- Job: a removable lid over the hub opening of a spraying drone. The power board is reached and lifted out through that opening.
- Datum: hub centre, x along the skids.
- The opening is a hexagon, 77 mm from centre to flat, with flats facing 30 degrees and every 60 on. Six M3 nuts sit at radius 83 in the middle of the flats.
- On top it carries a flight controller, 48 mm along x by 72 mm, 87 g, at the centre, and a radio receiver, 30 x 46 mm, 18 g, at x = 66.
- Bundles of plugged leads go down on both sides of the controller, beyond y = ±40, into the opening.
- Two satellite receivers of 50 mm diameter stand beside the lid, on the plate that it lies on, at x = ±128.
- Under a canopy, damp, with light vibration. 150 needed yearly.

The lid carries about 100 g of electronics, so stiffness and fit matter more than strength. I use 2 mm 6061-T6, laser-cut, tumbled and anodised.

It is a hexagon 89 mm from centre to flat. That laps the opening by 12 mm and leaves 6 mm from the screw centres to the edge. Sharp corners would reach 102.8 mm, almost touching the satellite receivers at 103 mm. Rounded to 10 mm, they stop at 101.2 mm.

Two slots of 48 x 14 mm, centred at y = ±54, let the leads down. Their inner edges lie 11 mm outside the controller and their outer edges 16 mm inside the opening's flat, so an edge grommet fits all round. The six screw holes are 3.4 mm.

The model, in build123d:

```python
"""Access plate."""

from build123d import *

ARMS = 6
CLEAR = {2.5: 2.9, 3: 3.4, 4: 4.5, 5: 5.5, 6: 6.6}
PLATE_T = 2
ACCESS_FLAT = 89
ACCESS_SCREW_R = 83
ACCESS_SLOT_Y = 54
ACCESS_SLOT = (48, 14)

with BuildPart() as plate:
    with BuildSketch() as outline:
        RegularPolygon(ACCESS_FLAT, ARMS, major_radius=False)
        fillet(outline.vertices(), 10)
        with PolarLocations(ACCESS_SCREW_R, ARMS, 30):
            Circle(CLEAR[3] / 2, mode=Mode.SUBTRACT)
        with Locations((0, ACCESS_SLOT_Y), (0, -ACCESS_SLOT_Y)):
            SlotOverall(*ACCESS_SLOT, mode=Mode.SUBTRACT)
    extrude(amount=PLATE_T)

result = plate.part
```
